The right half of a padded waist belt has to pass a hip drive's reaction to the body. Places are given as distance along the belt from the hip (here a line 2 mm behind the hip axis), then height over the hip axis. A rigid link on the frame has three 7 mm pegs, about 17, 27 and 37 mm behind the hip at heights of 59, 68 and 77 mm, and a clamp plate behind them. It brings in up to 490 N.

A 25 mm webbing band comes from the back at a height of 112.5 mm. It must turn round an edge near the hip and lie back on the lining, so that the wearer can adjust it. At the back the band runs through loops on a rigid plate, which reach forward to 163 mm behind the hip and up to a height of 129 mm. Above them a hook-and-loop tape for the lumbar pad, 26 mm long and 18 mm high, is sewn to the wing, 178 mm behind the hip at a height of 145 mm. In front, 38 mm webbing for the buckle is sewn on at a height of 88 mm, from about 119 mm forward. It sits against the body for hours; 10,000 a year.

The wing is one flat piece of padded laminate, 4 mm thick, cut on a steel-rule die. It bends to the waist by itself, so no forming tool is needed, and window and holes are cut in the same stroke.

The link sits lower than the rest of the belt, so the outline dips to 38 mm above the hip axis there. That leaves about 15 mm of cloth beyond each peg hole. The holes are 7.4 mm: the pegs slip in and locate the wing, and the clamp plate shares the load with them. As drawn, the holes lie 0.3 to 0.6 mm ahead of the pegs; the wing sits 0.45 mm further back, and the play round the pegs takes up the rest.

Just behind the hip a window gives the band its edge. The window's rear side is upright and 49 mm high. Its rounded corners leave 38 mm straight, from 90 to 128 mm, so the 25 mm band lies flat round it with room to shift 10 mm down and 3 mm up. Forward, the wing is still 44 mm high at its end, from 70 to 114 mm, enough to sew 38 mm webbing on. The webbing covers 69 to 107 mm, so its lower edge runs off the rounded corner in the last 2 mm; the seam must end 5 mm short of the wing's end. Toward the back it narrows to a strip about 24 mm high, which passes above the band's loops and carries the lumbar pad's tape.

The model, in CadQuery:

```python
"""Right wing, bent as worn. X runs forward and Z up, from the middle of the hip axis; the right hip is on -Y. The die cuts the flat that wing_cloth returns."""

import math
import cadquery as cq

ARM_SLOPE, ARM_OFFSET = 47, 7
BAR_S = 184
BACK_LEAN = 5
BAR_TILT = ARM_SLOPE - BACK_LEAN
DOCK_FRONT = -22
WEB_T = 1.2
BELT_T, BELT_Y, BELT_REAR_R, BELT_FRONT_R, BELT_FRONT_X = 4, 163, 70, 118, -2
WING = [(-195, 134), (-160, 134), (-160, 100), (-76, 98), (-56, 68), (-23, 38), (4, 42), (17, 67), (92, 60), (130, 57), (146, 70), (146, 114), (84, 139), (44, 146), (-11, 142), (-130, 157), (-195, 158)]
WING_WINDOW = [(-17, 87), (2, 87), (7, 103), (0, 118), (-17, 136)]
LINK_PEGS = [(x, -31) for x in (54, 67, 80)]
LINK_PEG_D = 7


def sin(degrees):
    return math.sin(math.radians(degrees))


def cos(degrees):
    return math.cos(math.radians(degrees))


def polar(r, angle):
    return cq.Vector(r * cos(angle), r * sin(angle))


def shape(points, r):
    """The outline of a polygon, its corners rounded by r."""
    return cq.Sketch().polygon([*points, points[0]]).vertices().fillet(r).reset().wires().val()


class Run:
    def __init__(self, u, length, start, heading, radius):
        self.u, self.length, self.start, self.heading, self.radius = u, length, start, heading, radius


def track(*stations):
    """Straights and arcs, as a taut band lies: from a point (x, y) round circles (x, y, r) to a point. r > 0 turns left."""
    circles = [(cq.Vector(*s[:2]), s[2] if len(s) > 2 else 0) for s in stations]
    runs = []
    for (a, ra), (b, rb) in zip(circles, circles[1:]):
        heading = math.degrees(math.atan2((b - a).y, (b - a).x) - math.asin((rb - ra) / (b - a).Length))
        left = polar(1, heading + 90)
        if runs:
            last = runs[-1]
            swept = (math.copysign(1, ra) * (heading - last.heading)) % 360
            runs.append(Run(last.u + last.length, abs(ra) * math.radians(swept), along(runs, last.u + last.length), last.heading, ra))
        runs.append(Run(runs[-1].u + runs[-1].length if runs else 0, (b - left * rb - a + left * ra).Length, a - left * ra, heading, 0))
    return runs


def heading_at(runs, u):
    run = next((r for r in runs if u <= r.u + r.length), runs[-1])
    return run, run.heading + (math.degrees((u - run.u) / run.radius) if run.radius else 0)


def along(runs, u, aside=0.0):
    """The point u along a track, and aside to its left."""
    run, heading = heading_at(runs, u)
    if run.radius:
        return run.start + polar(run.radius, run.heading + 90) + polar(aside - run.radius, heading + 90)
    return run.start + polar(u - run.u, heading) + polar(aside, heading + 90)


def band(runs, thickness, z0, z1):
    """Webbing of even width along a track."""
    spot = lambda u, aside: along(runs, u, aside).toTuple()[:2]
    right, left = -thickness / 2, thickness / 2
    rim = cq.Workplane("XY", origin=(0, 0, z0)).moveTo(*spot(0, right))
    for run in runs:
        end = spot(run.u + run.length, right)
        rim = rim.threePointArc(spot(run.u + run.length / 2, right), end) if run.radius else rim.lineTo(*end)
    rim = rim.lineTo(*spot(runs[-1].u + runs[-1].length, left))
    for run in reversed(runs):
        end = spot(run.u, left)
        rim = rim.threePointArc(spot(run.u + run.length / 2, left), end) if run.radius else rim.lineTo(*end)
    return rim.close().extrude(z1 - z0).val()


def wrap(runs, thickness, outline, *openings):
    """A flat pattern, X along the track and Y up, laid on that track."""
    box = outline.BoundingBox()
    solid = band(runs, thickness, box.ymin - 10, box.ymax + 10)
    area = 0
    for wire, sign in ((outline, 1), *((wire, -1) for wire in openings)):
        knife, area = [], area + sign * cq.Face.makeFromWires(wire).Area()
        for edge in wire.Edges():
            count = max(24 if edge.IsClosed() else 4, int(edge.Length() / 5))
            spots = edge.positions([k / count for k in range(count + 1)])
            rails = [
                cq.Edge.makeSpline([along(runs, p.x, aside) + cq.Vector(0, 0, p.y) for p in spots], parameters=list(range(count + 1)))
                for aside in (-thickness, thickness)
            ]
            knife.append(cq.Face.makeRuledSurface(*rails))
        pieces = solid.split(cq.Shell.makeShell(knife)).Solids()
        solid = min(pieces, key=lambda s: abs(s.Volume() - area * thickness))
    return solid


BAR_X = (polar(BAR_S, 180 - BAR_TILT) + polar(ARM_OFFSET, 90 - BAR_TILT)).x
BELT_BACK = BAR_X - DOCK_FRONT + WEB_T + BELT_T / 2


def belt_rounds():
    """The belt's two curves on the right side, at its middle layer."""
    return (BELT_BACK + BELT_REAR_R, BELT_REAR_R - BELT_Y, BELT_REAR_R), (BELT_FRONT_X, BELT_FRONT_R - BELT_Y, BELT_FRONT_R)


def wing_cloth():
    """Track, thickness and flat outlines of the wing. It is punched for the link's pegs. Outlines are measured on its outer face round the front curve; the wing's scale for that, 118 / 120, also draws in all that lies behind the curve."""
    runs = track((BELT_BACK, 0), *belt_rounds(), (BELT_FRONT_X + BELT_FRONT_R, 0))
    place = lambda points: [(runs[3].u + u * BELT_FRONT_R / (BELT_FRONT_R + BELT_T / 2), z) for u, z in points]
    pegs = [polar(x, 180 - BAR_TILT) + polar(y, 270 - BAR_TILT) for x, y in LINK_PEGS]
    holes = [
        cq.Wire.makeCircle(LINK_PEG_D / 2 + 0.2, cq.Vector(*spot), cq.Vector(0, 0, 1))
        for spot in place([(peg.x - BELT_FRONT_X, peg.y) for peg in pegs])
    ]
    return runs, BELT_T, shape(place(WING), 9), shape(place(WING_WINDOW), 3), *holes


def make_right_wing():
    return cq.Workplane(obj=wrap(*wing_cloth()))


result = make_right_wing()
```
